A needle sets how fast melted paraffin, at 50 to 75 °C, leaves a dispenser: two turns of a knob cover the whole range, it must keep its setting, and it must never jam in its seat, since a separate valve shuts off the flow. Measured from the top face of its block, it has an M8 x 1 thread 7 mm deep, a 6 mm bore from 10 to 17 mm down for a 3.5 x 1.5 mm O-ring, a 4 mm feed hole entering from the side 17.5 mm down, and the sharp rim of a 3.5 mm nozzle bore 20.5 mm down. Above the face, a fixed screw head 4 mm up reaches to within 4.75 mm of the axis, and the shoulder under it to within 6.25 mm; the head can limit the upward travel, and the knob has a 6 mm bore from 8 to 17.6 mm up at mid-setting, with an M3 set screw 13 mm up; yearly need is 2,000.

Two turns of an M8 x 1 thread move the needle 2 mm, and the cone is matched to that. It grows from 1.5 to 4 mm over 3 mm. At the nozzle's rim it measures 1.67 mm when open and 3.33 mm at the lowest setting, so the ring left for wax goes from 7.4 down to 0.9 mm².

A 12 mm collar meets the block 0.2 mm before the cone would seat, so it can't jam. The same collar rises against the screw head at the other end, and clears the screw's shoulder by 0.25 mm.

- **Neck.** Opposite the feed hole the shank narrows to 4 mm, leaving 1 mm all round for wax.
- **Seal.** The 3.6 mm groove squeezes the O-ring from 1.5 to 1.2 mm, and its friction holds the setting. On the needle the ring measures 6.6 mm, so it passes the block's thread, about 6.9 mm inside.
- **Stem.** It is 5.95 mm across, with a flat for the set screw.

It is turned from stainless 303, and the flat is milled.

The part in OpenSCAD (millimetres):

```openscad
// Needle, drawn at mid-setting, where z = 0 is the block's top face.

$fn = 96;
eps = 0.01;

STEM_D = 6;
STEM_FLAT = [2.5, 7.5];

// [diameter, z]
NEEDLE = [
    [1.5, -21.7], [4, -18.7], [4, -15.6], [5.9, -15.1], [5.9, -6], [8, -5],
    [8, 1], [12, 1], [12, 3], [STEM_D - 0.05, 3], [STEM_D - 0.05, 17], [5, 17.5]
];
// [diameter, from z, to z]
NEEDLE_GROOVE = [3.6, -13.4, -11.4];
NEEDLE_RELIEF = [6.6, -1, 1];

top = NEEDLE[len(NEEDLE) - 1][1];

// A profile of [diameter, z], revolved about z, with square grooves.
module spindle(profile, grooves = []) {
    rotate_extrude()
        difference() {
            polygon(concat(
                [[0, profile[0][1]]],
                [for (p = profile) [p[0] / 2, p[1]]],
                [[0, profile[len(profile) - 1][1]]]
            ));
            for (g = grooves)
                translate([g[0] / 2, g[1]])
                    square([20, g[2] - g[1]]);
        }
}

difference() {
    spindle(NEEDLE, [NEEDLE_GROOVE, NEEDLE_RELIEF]);
    translate([-STEM_D / 2, -STEM_FLAT[0] - 2, top - STEM_FLAT[1]])
        cube([STEM_D, 2, STEM_FLAT[1] + eps]);
}
```
